- This cover closes the fan bay in a drive's top wall, carries the fan, and lets a technician take both out by hand.
- Datum: the fan's axis; depths count inward from the wall's outer face.
- Bay mouth: 89 wide x 81 high about the axis; from there the bay's walls draw in by 0.5° each. Above its left end, seen from inside, a niche for the fan's plug, from 44.5 to 22 left of the axis, reaches 57.5 up; it must be covered too.
- Fan: 80 x 80 x 25, 110 g, front face at depth 4, bore 77, hub 34, four 4.4 holes on a 71.5 square.
- Each side wall has a groove 1.3 deep, at depths 9.9 to 14.5, reaching 7.5 above the axis and open toward the back, and beside the mouth a finger recess at least 20 high and 8 deep.
- About 60 m³/h blows out through it. Fingers must not reach the blades.
- Flame retardant; air to 50 °C; 40,000 a year.

Cover, grille, fan mount and latches can be one moulding, so I make it in flame-retardant PC-ABS, 2 mm thick.

Four rings of slots, 4 mm wide, keep fingers out and leave about 2,650 mm² for air. A collar meets the fan's frame, so air cannot turn back round it.

The fan presses onto four 3.6 mm pegs. Their crush ribs stand only across the diagonals. Along the diagonals 0.4 mm stays free on each side, which takes up mould shrinkage.

A straight latch from the cover's edge would have its root at the face, just where the finger pushes. I fold it instead: two legs run in to a cross bar, and a 14 mm tongue runs back out to the finger. Its barb stands 0.7 mm behind the bay's wall. From bar to barb is 13.5 mm, so 0.7 mm of bending strains the 1.7 mm tongue by 1.5 × 1.7 × 0.7 / 13.5² = about 1 %. Slides form barbs and slits.

CAD program (build123d, mm):

```python
"""Fan cover, in the drive's coordinates: the fan's axis runs along Y through x = -14, z = 42.5.
The wall's outer face is y = 222.5, and depths count from it toward -Y; the drive's back is z = 0."""

import math
from build123d import *

def span(middle, size):
    return (middle - size / 2, middle + size / 2)


def mid(ends):
    return (ends[0] + ends[-1]) / 2


def both(ends, about=0):
    """A span and its mirror image."""
    return [ends, (2 * about - ends[1], 2 * about - ends[0])]


def row(middle, pitch, count):
    return [middle + pitch * (k - (count - 1) / 2) for k in range(count)]


EDGE_R = 0.5
GATE_SUNK = 0.5
PRESS = 0.2
SLIDE_PLAY = 0.3
LATCH_PLAY = 0.2
LENGTH = 222.5
DUCT_X = -14
FAN = 80
FAN_Y = (193.5, 218.5)
FAN_Z = 42.5
FAN_HOLES = 71.5
FAN_HOLE = 4.4
FAN_BORE = 77
BAY_WIDTH = 89
BAY_HEIGHT = 81
GRILLE, GRILLE_SLOT, GRILLE_RADII, GRILLE_SPOKE, FAN_POST, FAN_PEG = 2, 4, row(27.9, 5.4, 4), 2.4, 7, 3.4
FAN_PEG_D, FAN_PEG_RIB = 3.6, 1.2  # the pegs' ribs stand across the diagonals, so the cover may shrink 0.4 a corner more or less
LATCH, LATCH_WIDTH, LATCH_TONGUE, LATCH_SLIT, LATCH_BAR_Y, LATCH_X = 1.8, 28, 14, 1, (195, 199), BAY_WIDTH / 2 - SLIDE_PLAY
FAN_BARB = 0.9
FAN_BARB_Y = (209, 212.5)
GRIP_LIP = (0.8, 1.2)
NICHE_X = (DUCT_X - BAY_WIDTH / 2, -36)
NICHE_TOP = 100
PLANES = {"X": (Plane.YZ, Vector(1, 0, 0)), "Y": (Plane.XZ, Vector(0, 1, 0)), "Z": (Plane.XY, Vector(0, 0, 1))}
ALL = (-300, 300)
ORIGIN = [(0, 0)]


def rects(us, vs, radius=0):
    """A rectangle for each pair of spans; us and vs are one span or a list of them."""
    with BuildSketch() as sketch:
        for u in us if isinstance(us, list) else [us]:
            for v in vs if isinstance(vs, list) else [vs]:
                with Locations((mid(u), mid(v))):
                    Rectangle(u[1] - u[0], v[1] - v[0])
        if radius:
            fillet(sketch.vertices(), radius)
    return sketch.sketch


def discs(diameter, places=ORIGIN):
    with BuildSketch() as sketch:
        with Locations(*places):
            Circle(diameter / 2)
    return sketch.sketch


def outline(corners):
    """A polygon; a third number rounds that corner."""
    with BuildSketch() as sketch:
        Polygon(*[corner[:2] for corner in corners], align=None)
        for radius in sorted({corner[2] for corner in corners if len(corner) == 3}):
            places = [corner[:2] for corner in corners if corner[2:] == (radius,)]
            fillet([v for v in sketch.vertices() if any(math.dist((v.X, v.Y), place) < 1e-4 for place in places)], radius)
    return sketch.sketch


def clipped(whole, us, vs):
    with BuildSketch() as sketch:
        add(whole)
        add(rects(us, vs), mode=Mode.INTERSECT)
    return sketch.sketch


def pad(sketch, start, end, axis="Z", lean=0, mode=Mode.ADD, radius=0):
    """Extrudes a sketch from start to end along an axis; its sides draw in by lean degrees on the way, and radius rounds its far edges."""
    plane, way = PLANES[axis]
    root = Plane(origin=way * start, z_dir=way * (end - start))
    solids = []
    for face in (Pos(root.origin) * plane.location * sketch).faces():
        solid = Solid.extrude(face, way * (end - start))
        if lean:
            solid = solid.draft([side for side in solid.faces() if abs(side.normal_at().dot(way)) < 0.5], root, lean)
        if radius:
            solid = solid.fillet(radius, solid.faces().sort_by(Axis(root.origin, root.z_dir))[-1].edges())
        solids.append(solid)
    add(solids, mode=mode)


def pocket(sketch, start, end, axis="Z", lean=0, radius=0):
    pad(sketch, start, end, axis, lean, Mode.SUBTRACT, radius)


def round_roots(part, level, radius=EDGE_R, axis=Axis.Z):
    """Rounds the roots of all that stands on the faces at this level."""
    fillet(part.edges().filter_by_position(axis, *span(level, 0.01)).filter_by(Edge.is_interior), radius)


def around(place, offsets):
    return [(place[0] + u, place[1] + v) for u, v in offsets]


def bay_mouth(play=0):
    """The opening in the top wall: the fan's room, and over it the niche for its plug"""
    (left, right), (low, top) = span(DUCT_X, BAY_WIDTH - 2 * play), span(FAN_Z, BAY_HEIGHT - 2 * play)
    x, z = NICHE_X[1] - play, NICHE_TOP - play
    return outline([(*corner, 1) for corner in ((left, low), (right, low), (right, top), (x, top), (x, z), (left, z))])


FAN_COVER_EDGE = FAN_Z - BAY_HEIGHT / 2 + LATCH_PLAY + GATE_SUNK  # the back edge bears the gate, and stands 0.7 off the mouth's edge
FAN_CORNERS = [(u, v) for u in span(0, FAN_HOLES) for v in span(0, FAN_HOLES)]


def latch_notches():
    """The latches' tongues swing in them, as far as the fan's frame."""
    return rects(both((DUCT_X + FAN / 2 + 0.2, DUCT_X + BAY_WIDTH), DUCT_X), span(FAN_Z, LATCH_TONGUE + 2 * LATCH_SLIT))


def latch_back():
    """A latch's face toward the fan, with its draft; x counts outward from its other face."""
    return [(-LATCH, LENGTH), (-LATCH, LENGTH - GRILLE), (0.25 - LATCH, LATCH_BAR_Y[0])]


inside, (ramp, catch), lip = LENGTH - GRILLE, FAN_BARB_Y, LENGTH - GRIP_LIP[1]
blade = [*latch_back(), (-0.5, LATCH_BAR_Y[0]), (0, mid(LATCH_BAR_Y)), (0, LENGTH)]
barb = [(-1, ramp), (0, ramp), (FAN_BARB, catch - 0.8), (FAN_BARB, catch), (0, catch), (0, lip), (GRIP_LIP[0], lip), (GRIP_LIP[0], LENGTH), (-1, LENGTH)]
centre, reach = (DUCT_X, FAN_Z), (FAN_HOLE + PRESS) / 2
posts = around(centre, FAN_CORNERS)
with BuildSketch() as slots:
    with Locations(centre):
        for radius in reversed(GRILLE_RADII):
            Circle(radius + GRILLE_SLOT / 2)
            Circle(radius - GRILLE_SLOT / 2, mode=Mode.SUBTRACT)
        for angle in (45, -45):
            Rectangle(FAN, GRILLE_SPOKE, rotation=angle, mode=Mode.SUBTRACT)
with BuildSketch() as ribs, Locations(centre), PolarLocations(math.hypot(*FAN_CORNERS[0]), 4, 45):
    add(outline([(FAN_PEG_RIB, 0), (0, reach), (-FAN_PEG_RIB, 0), (0, -reach)]))
with BuildPart() as part:
    pad(clipped(bay_mouth(LATCH_PLAY), ALL, (FAN_COVER_EDGE, NICHE_TOP)), inside, LENGTH, "Y")
    pad(discs(FAN - 0.6, [centre]), inside, FAN_Y[1], "Y", 2)  # a collar on the fan's frame keeps the air from turning back
    pocket(discs(FAN_BORE, [centre]), inside, FAN_Y[1], "Y", -2)
    pad(discs(FAN_POST, posts), inside, FAN_Y[1], "Y", 2)
    pad(discs(FAN_PEG_D, posts), FAN_Y[1], FAN_Y[1] - FAN_PEG, "Y", radius=EDGE_R)
    pad(ribs.sketch, FAN_Y[1], FAN_Y[1] - FAN_PEG + 2 * EDGE_R, "Y")
    pocket(discs(FAN_HOLE - 2, posts), LENGTH, FAN_Y[1] + EDGE_R, "Y", 1, EDGE_R)
    pocket(slots.sketch, inside, LENGTH, "Y")
    round_roots(part, inside, 0.4, Axis.Y)
    pocket(latch_notches(), inside - 1, LENGTH, "Y")
    for side in (-1, 1):
        for corners, width in ((blade, LATCH_WIDTH), (barb, LATCH_TONGUE)):
            pad(outline([(DUCT_X + side * (LATCH_X + x), y) for x, y in corners]), *span(FAN_Z, width))
        slits = rects((LATCH_BAR_Y[1], LENGTH + 1), both((FAN_Z + LATCH_TONGUE / 2, FAN_Z + LATCH_TONGUE / 2 + LATCH_SLIT), FAN_Z), 0.4)
        pocket(slits, DUCT_X + side * (LATCH_X - LATCH), DUCT_X + side * BAY_WIDTH, "X")

result = part.part
```
